- Holds one fixed lens of a microscope's zoom channel and sets its height when the channel is focused at the factory.
- Screws into an M15 x 0.75 thread through a deck 5 mm thick.
- Lens: 12 mm across, 2 mm thick at its edge, cemented in. It must be centred on the axis before the cement sets.
- At least 10 mm must stay clear for the light.
- Turned with a tool during adjustment, then locked for good. It carries only the lens.
- No stray reflections; indoors, 5 to 40 °C.
- 4,000 a year.

Focusing needs a fine axial movement, and the deck's own thread gives it: 0.75 mm a turn. So the cell is a threaded ring, 4.5 mm long, which fits about the deck's thickness.

The lens lies on a shoulder with an 11 mm opening, so the light keeps more than its 10 mm. Above the shoulder the bore is 12.5 mm. The 0.5 mm of play lets the lens be shifted until it runs true, and the cement then fills the gap. A close bore would pass on its own error instead.

Under the thread about 0.8 mm of wall is left, enough for a part that carries only a lens.

I turn it from 6061 and anodise it black against reflections. Two 1 mm holes in the lip's face take a pin key, which leaves the opening free while the image is watched.

The part in FreeCAD (millimetres):

```python
"""Relay cell."""

import FreeCAD as App
import Part
from FreeCAD import Vector

SIDES = (1, -1)  # right, left
EDGE = 0.15

LENS_D = 12
RELAY_THREAD = 15
CELL_LIP = 1.5
CELL_H = 3
CENTRING_PLAY = 0.5  # a lens is centred on its shoulder before the cement sets


def bore(shape, places, d, depth, lead=1):
    """Cuts blind holes upward from places on the underside."""
    tools = [Part.makeCylinder(d / 2, depth + lead, p - Vector(0, 0, lead)) for p in places]
    return shape.cut(tools)


thread = RELAY_THREAD
d = LENS_D

outer = thread / 2
shoulder = (d - 1) / 2
seat = (d + CENTRING_PLAY) / 2

# Outside corners are chamfered
section = Part.makePolygon([
    Vector(shoulder + EDGE, 0, -CELL_LIP),
    Vector(outer - EDGE, 0, -CELL_LIP),
    Vector(outer, 0, -CELL_LIP + EDGE),
    Vector(outer, 0, CELL_H - EDGE),
    Vector(outer - EDGE, 0, CELL_H),
    Vector(seat + EDGE, 0, CELL_H),
    Vector(seat, 0, CELL_H - EDGE),
    Vector(seat, 0, 0),
    Vector(shoulder + EDGE, 0, 0),
    Vector(shoulder, 0, -EDGE),
    Vector(shoulder, 0, -CELL_LIP + EDGE),
    Vector(shoulder + EDGE, 0, -CELL_LIP),
])
cell = Part.Face(section).revolve(Vector(0, 0, 0), Vector(0, 0, 1), 360)
cell = bore(cell, [Vector(s * (thread + d - 1.6) / 4, 0, -CELL_LIP) for s in SIDES], 1, 1)

result = cell
Part.show(result)
```
